An oval piston with half-round ends, centres 60 mm apart, slides in a polished bore 40 mm high and needs a seal against air at up to 10 bar from one side only. The piston is 39 mm high and in one piece; its groove is 5.4 mm wide and leaves a core 32 mm high. It moves 35 mm at about 60 mm/s in dry air with some grease, from 5 to 50 °C, and should still seal when the piston lies off centre by a few tenths. The product takes one, so 400 are needed in a year.

No stock seal has this outline, so it is moulded to shape in nitrile rubber, which suits greased air cylinders. A cord squeezed in the groove would drag all the time. A U-cup with its lips toward the air is pressed outward by that air, and follows a piston that lies off centre.

The groove is 3.5 mm deep in the piston, and from its floor to the bore there are 4 mm. The heel is 3.5 mm wide and 2 mm high, so it lies free by 0.25 mm on each side. Above it two lips spread to 5 mm when free, 0.5 mm beyond the groove's floor and the bore, which gives the first contact before pressure builds. They thin to 0.8 mm at the tip. The whole seal is 5 mm high in the 5.4 mm groove.

It has to stretch over the one-piece piston, by about 12% at the inner lip, which rubber allows. The mould parts at the lips' end face.

The part in FreeCAD (millimetres):

```python
"""Module piston seal."""

import FreeCAD as App
import Part
from FreeCAD import Vector

BORE, BORE_Y = 40, 30
OVAL_GROOVE_D = 32
OVAL_SEAL_H, OVAL_HEEL_H, OVAL_HEEL_PLAY = 5, 2, 0.25  # its lip seal
OVAL_LIP, OVAL_LIP_PRESS, OVAL_VALLEY = 0.8, 0.5, 1  # thickness of a lip, how far it stands out when free, and the floor between both


def oval_seal_section(lips=True):
    """A U-cup with its heel on z = 0, drawn free; without lips, the hollow between them is filled."""
    middle, half = (BORE + OVAL_GROOVE_D) / 4, (BORE - OVAL_GROOVE_D) / 4
    heel, tip = half - OVAL_HEEL_PLAY, half + OVAL_LIP_PRESS
    side = [(heel, 0), (heel, OVAL_HEEL_H), (tip, OVAL_SEAL_H), *([(tip - OVAL_LIP, OVAL_SEAL_H), (OVAL_VALLEY / 2, OVAL_HEEL_H)] if lips else [])]
    points = [Vector(0, middle + u, z) for u, z in side] + [Vector(0, middle - u, z) for u, z in reversed(side)]
    return Part.Face(Part.makePolygon(points + points[:1]))


section = oval_seal_section()

straight = section.translated(Vector(-BORE_Y, 0, 0)).extrude(Vector(2 * BORE_Y, 0, 0))
end = section.translated(Vector(BORE_Y, 0, 0)).revolve(Vector(BORE_Y, 0, 0), Vector(0, 0, -1), 180)
other_straight = straight.mirror(Vector(0, 0, 0), Vector(0, 1, 0))
other_end = end.mirror(Vector(0, 0, 0), Vector(1, 0, 0))

result = straight.multiFuse([end, other_straight, other_end]).removeSplitter()
Part.show(result)
```
